- Joins one arm of a quadcopter's frame to the ball-shaped cage round it, and carries the motor.
- Datum: the ball's centre; z = 0 is the joint between the cage's halves.
- Arm end: a disc 17 mm across at x = y = 44.5, from z = -0.5 to 2, on an 8 mm arm from the centre. It has two reamed 2 mm holes 13 mm apart across the arm, whose distance scatters by about 0.1 mm.
- Motor: base 15.7 mm across, above the arm, with four M2 threads 3.2 mm deep on a 9 mm circle. M2 x 8 screws come from below through the arm.
- Cage: radius 110 mm outside, 108.5 mm inside, with a 1 mm gap at the joint. Screw tabs lie at 113 mm radius, at 22 and 68 degrees, with 3.5 mm spigots through the gap. Ports reach 28 mm either side of the x and y axes.
- Load: 14.5 N up or down at the arm's end, with knocks.
- 20,000 a year.

The piece must bridge some 50 mm from motor to cage and survive knocks, so it is moulded in polycarbonate, which gives before it cracks.

A cup caps the arm's end with 0.2 mm of play. Its floor is 2.5 mm thick under the motor, which leaves the screws 8 - 2.5 - 2.5 = 3 mm of thread without bottoming. Two pegs press into the reamed holes and fix the angle. One is round; the other is a diamond with two narrow lands, so it tolerates the scatter.

Two struts, 5.6 mm wide, run parallel to x and y to the two tabs. They are solid and 4.5 mm deep at the cup, and hollow only near the cage. Each carries 7.2 N, and where the hollow begins the stress is about 25 MPa, against a yield near 60.

A rim of 108.2 mm radius centres both halves of the cage, and its 1 mm flange fills the joint. Tab holes of 3.9 mm, chamfered, drop over the spigots.

The model, in build123d:

```python
"""Bracket. The front left one, about the ball's centre: a cup pegged over the arm's end, two struts, and a rim whose flange lies in the seam."""

import math
from build123d import *

BALL_R = 110
WALL = 1.5
INNER_R = BALL_R - WALL
SEAM = 1  # the brackets' flanges lie between the shells
PORT_D = 56
TAB_ANGLE = 22  # each side of a port
TAB_CIRCLE_R = 113
TAB_R = 3.2
TAB_FLARE = 28
SPIGOT_D = 3.5
SPIGOT_PLAY = 0.2
SPIGOT_HOLE_D = SPIGOT_D + 2 * SPIGOT_PLAY
CHAMFER = 0.3  # lead-in of the pegs and of the spigots' holes
MOTOR_DIAGONAL = 126
ARM_L = MOTOR_DIAGONAL / 2
ARM_ANGLES = (45, 135, 225, 315)  # front left, rear left, rear right, front right
FRAME_Z, FRAME_T = -SEAM / 2, 2.5
FRAME_TOP = FRAME_Z + FRAME_T
ARM_END_D = 17
M2_CLEAR_D = 2.2
MOTOR_PCD, SHAFT_RELIEF_D = 9, 4.5  # the 9 mm M2 pattern of 1404 motors
PEG_D, PEG_L, PEG_PITCH, PEG_GRIP = 2, 2.2, 13, 0.05  # two pegs across each arm's end clock its bracket, pressed into reamed holes
PEG_LAND, PEG_RELIEF = 0.5, 30  # the second peg is a diamond pin, so that their distance may scatter: its two lands, and its flanks' angle to the arm
PAD_T, PAD_D, PAD_PLAY = 2.5, 20.4, 0.2  # the cup that caps an arm's end
PAD_MOUTH_W = 11.5
STRUT_W, STRUT_H, STRUT_WALL = 5.6, 4, 1.2
STRUT_ROOT_H, STRUT_BLEND = 4.5, 2.5  # a strut is solid and deepest where it blends into the cup
MOTOR_SEAT_D = 16.5
STRUT_Y = TAB_CIRCLE_R * math.sin(math.radians(TAB_ANGLE))  # each strut runs to a tab
CHANNEL_X = (78, 93)  # the centres of the ends of the channel under a strut
RIM_R, RIM_T, RIM_H, RIM_LEDGE = INNER_R - 0.3, 1.2, 7, 1.7  # the rim centres both shells, with 0.3 of play
RIM_END_W = 1.5  # a wall closes the rim's two grooves at each end, and a post at each strut
DRAFT, LEAD_IN = 1.5, 0.4
ON_BASE = (Align.CENTER, Align.CENTER, Align.MIN)


def polar(radius, angle):
    return radius * math.cos(math.radians(angle)), radius * math.sin(math.radians(angle))


def ball_height(radius, off_axis):
    return math.sqrt(radius**2 - off_axis**2)


def tab_outline(root):
    """A screw tab on the x axis: a round nose whose flanks flare back to the radius root."""
    nose = Vector(TAB_CIRCLE_R, 0) + Vector(polar(TAB_R, 90 - TAB_FLARE))
    half = nose.Y + (nose.X - root) * math.tan(math.radians(TAB_FLARE))
    with BuildSketch() as sketch:
        with BuildLine():
            Polyline((nose.X, nose.Y), (root, half), (root, -half), (nose.X, -nose.Y))
            ThreePointArc((nose.X, -nose.Y), (TAB_CIRCLE_R + TAB_R, 0), (nose.X, nose.Y))
        make_face()
    return sketch.sketch


def turned(*outline):
    """A solid about z, through the points (radius, z) from one end to the other."""
    with BuildPart() as part:
        with BuildSketch(Plane.XZ):
            Polygon((0, outline[0][1]), *outline, (0, outline[-1][1]), align=None)
        revolve(axis=Axis.Z)
    return part.solid()


MOTOR_XY = polar(ARM_L, 45)[0]
MOTOR_HOLES = [polar(MOTOR_PCD / 2, angle) for angle in (0, 90, 180, 270)]
PEGS = [Vector(ARM_L, side * PEG_PITCH / 2) for side in (1, -1)]  # on an arm along x
PEG_HOLES = [peg.rotate(Axis.Z, angle) for angle in ARM_ANGLES for peg in PEGS]
BRACKET_HOLES = [polar(TAB_CIRCLE_R, angle) for angle in (TAB_ANGLE, 90 - TAB_ANGLE)]


def bracket_rim():
    """A quarter of a ring of cross section: an upright wall, a ledge inside it and the flange outside, with posts across its grooves."""
    lean = math.tan(math.radians(DRAFT))
    inner, high, floor, end = RIM_R - RIM_T, RIM_H / 2, SEAM / 2, PORT_D / 2 + 0.2
    ledge, crest = inner - RIM_LEDGE, RIM_R - high * lean
    both_sides = lambda *upper: [*upper, *[(r, -z) for r, z in reversed(upper)]]
    with BuildPart() as part:
        with BuildSketch(Plane.XZ):
            Polygon(*both_sides((ledge, floor), (inner, floor), (inner + high * lean, high), (crest, high), (RIM_R, floor), (BALL_R, floor)), align=None)
        revolve(axis=Axis.Z, revolution_arc=90)
        with BuildPart(mode=Mode.PRIVATE) as posts:
            with BuildSketch(Plane.XZ):
                Polygon(*both_sides((ledge, floor), (ledge + high * lean, high), (inner + RIM_T / 2, high)), align=None)
            revolve(axis=Axis.Z, revolution_arc=45)
            with BuildSketch():
                for y, wide in ((end, 2 * RIM_END_W), (STRUT_Y, STRUT_W - 2 * STRUT_WALL)):
                    with Locations((0, y)):
                        Rectangle(2 * BALL_R, wide)
            extrude(amount=RIM_H, both=True, mode=Mode.INTERSECT)
        add([*posts.solids(), *posts.part.mirror(Plane.XZ.rotated((0, 0, 45))).solids()])
        with Locations((end, end, 0)):
            Box(BALL_R, BALL_R, 2 * RIM_H, align=(Align.MIN, Align.MIN, Align.CENTER), mode=Mode.INTERSECT)
    return part.part


def bracket_struts():
    """The cup's body with both struts, which grow shallower toward the rim."""
    motor, reach = Vector(MOTOR_XY, MOTOR_XY), BALL_R - MOTOR_XY
    with BuildPart() as part:
        with BuildSketch(Plane.XY.offset(FRAME_Z)) as plan:
            with Locations(motor):
                Circle(PAD_D / 2)
            with Locations((MOTOR_XY, STRUT_Y)):
                Rectangle(reach, STRUT_W, align=(Align.MIN, Align.CENTER))
            with Locations((STRUT_Y, MOTOR_XY)):
                Rectangle(STRUT_W, reach, align=(Align.CENTER, Align.MIN))
            fillet([v for v in plan.vertices() if (Vector(v) - motor).length < PAD_D], STRUT_BLEND)
        extrude(amount=STRUT_ROOT_H, taper=DRAFT)
        with BuildSketch(Plane.XZ.shift_origin((0, 0, FRAME_Z)).moved(Location(motor))):
            Polygon((PAD_D / 2 + 2 * STRUT_BLEND, STRUT_ROOT_H), (CHANNEL_X[1] - MOTOR_XY, STRUT_H), (BALL_R, STRUT_H), (BALL_R, STRUT_ROOT_H), align=None)
        revolve(axis=Axis(motor, (0, 0, 1)), mode=Mode.SUBTRACT)
        with BuildSketch(Plane.XY.offset(FRAME_Z)):
            middle, outer = sum(CHANNEL_X) / 2, CHANNEL_X[1]
            SlotCenterPoint((middle, STRUT_Y), (outer, STRUT_Y), STRUT_W - 2 * STRUT_WALL)
            SlotCenterPoint((STRUT_Y, middle), (STRUT_Y, outer), STRUT_W - 2 * STRUT_WALL)
        extrude(amount=STRUT_H - STRUT_WALL, taper=DRAFT, mode=Mode.SUBTRACT)
        Cylinder(RIM_R - RIM_T / 2, 2 * RIM_H, mode=Mode.INTERSECT)
    return part.part


def peg(diamond):
    """It hangs in the cup of an arm along x. A diamond bears only along the arm, and is free toward the other peg."""
    pin, tip = (PEG_D + PEG_GRIP) / 2, FRAME_TOP - PEG_L
    with BuildPart() as part:
        add(turned((pin - CHAMFER, tip), (pin, tip + CHAMFER), (pin, FRAME_TOP)))
        if diamond:
            slope = math.tan(math.radians(PEG_RELIEF))
            waist = PEG_LAND / 2 + ball_height(pin, PEG_LAND / 2) * slope
            with BuildSketch(Plane.XY.offset(tip)):
                Polygon((waist / slope, 0), (0, waist), (-waist / slope, 0), (0, -waist), align=None)
            extrude(amount=PEG_L, mode=Mode.INTERSECT)
    return part.part


lean, cup, hole = math.tan(math.radians(DRAFT)), ARM_END_D / 2 + PAD_PLAY, SPIGOT_HOLE_D / 2
rim, struts, tab = bracket_rim(), bracket_struts(), tab_outline(INNER_R + 0.5)
pegs = peg(diamond=False), peg(diamond=True)
tab_hole = turned((hole + CHAMFER, -SEAM / 2), (hole, CHAMFER - SEAM / 2), (hole, SEAM / 2))
with BuildPart() as part:
    add([rim, struts])
    for angle in (TAB_ANGLE, 90 - TAB_ANGLE):
        extrude(Plane.XY.offset(-SEAM / 2) * tab.rotate(Axis.Z, angle), amount=SEAM, dir=(0, 0, 1))
    with Locations((MOTOR_XY, MOTOR_XY, FRAME_Z)):
        Cylinder(MOTOR_SEAT_D / 2, FRAME_T + PAD_T, align=ON_BASE)
        Cone(cup + FRAME_T * lean, cup, FRAME_T, align=ON_BASE, mode=Mode.SUBTRACT)
        Cone(cup + LEAD_IN + 0.1, cup, LEAD_IN + 0.1, align=ON_BASE, mode=Mode.SUBTRACT)
        Box(PAD_D, PAD_MOUTH_W, FRAME_T, rotation=(0, 0, 45), align=(Align.MAX, Align.CENTER, Align.MIN), mode=Mode.SUBTRACT)
        Cylinder(SHAFT_RELIEF_D / 2, 5 * FRAME_T, mode=Mode.SUBTRACT)
        with Locations(MOTOR_HOLES):
            Cylinder(M2_CLEAR_D / 2, 5 * FRAME_T, mode=Mode.SUBTRACT)
    for place, pin in zip(PEG_HOLES, pegs):
        with Locations(place):
            add(pin, rotation=(0, 0, ARM_ANGLES[0]))
    with Locations(BRACKET_HOLES):
        add(tab_hole, mode=Mode.SUBTRACT)

result = part.part
```
